- One of two cross rails that hang a liquid tank under a drone.
- Datum: the rail's middle.
- Above: a flat mounting face with M5 threads at 65 either side. Nothing may stand between rail and face.
- Below: the tank, 104 wide at its top and 114 lower down, with M5 inserts at 26 either side. Their heads stand 1 mm proud.
- The rail stays on the tank. The tank comes off the craft with a key from below, past its sides.
- The two rails lie 130 apart and are rated together for 93 N, the craft's full payload, centred 30 from the middle between them; allow three times that for landings.
- It gets splashed when the tank is filled.
- 200 a year.

The tank's inserts lie inboard and the craft's threads outboard, so a straight bar across the tank joins them. I saw it from 16 × 6 flat bar, 144 long, in 6061-T6, then drill and anodise it.

The tank's screws go in from above at ±26, and their heads are countersunk so that the rail lies flat on the mounting face. At ±65, plain 5.5 holes take the hanging screws from below. Their heads start about 60 from the middle, so they and a key pass the tank's 57 half width.

In a 3 g landing the rail nearer the load's centre carries 279 × 95 / 130 = 204 N, or 102 N at each tank screw, 39 from the outer screw: 4.0 N·m. Counting only the 4.8 mm of metal beside the 11.2 countersink, the modulus is 29 mm³ and the stress 138 MPa. This alloy yields at about 275.

CAD program (FreeCAD, mm):

```python
"""Tank rail. Lies across the tank and stays on it; four screws from below hang both rails on the mounting face. The origin is the middle of the rail's top face."""

import FreeCAD as App
import Part
from FreeCAD import Vector

CLEAR = {2: 2.4, 3: 3.4, 4: 4.5, 5: 5.5}
SUNK_HEAD = 2.24  # ISO 10642: head over thread diameter
PAYLOAD_SPAN = 130  # mounting face: four M5 on a square, two for each rail
INSERT_X = 26
RAIL_L, RAIL_W, RAIL_T = 144, 16, 6
RAIL_SCREW_X = PAYLOAD_SPAN / 2  # a key reaches these screws beside the tank

rail = Part.makeBox(RAIL_L, RAIL_W, RAIL_T, Vector(-RAIL_L / 2, -RAIL_W / 2, -RAIL_T))
for x in (INSERT_X, -INSERT_X):
    head_r = SUNK_HEAD * 5 / 2
    rail = rail.cut(Part.makeCylinder(CLEAR[5] / 2, RAIL_T + 2, Vector(x, 0, -RAIL_T - 1)))
    # 90 degree countersink: as deep as its radius
    rail = rail.cut(Part.makeCone(head_r, 0, head_r, Vector(x, 0, 0), Vector(0, 0, -1)))
for x in (RAIL_SCREW_X, -RAIL_SCREW_X):
    rail = rail.cut(Part.makeCylinder(CLEAR[5] / 2, RAIL_T + 2, Vector(x, 0, -RAIL_T - 1)))

result = rail
Part.show(result)
```
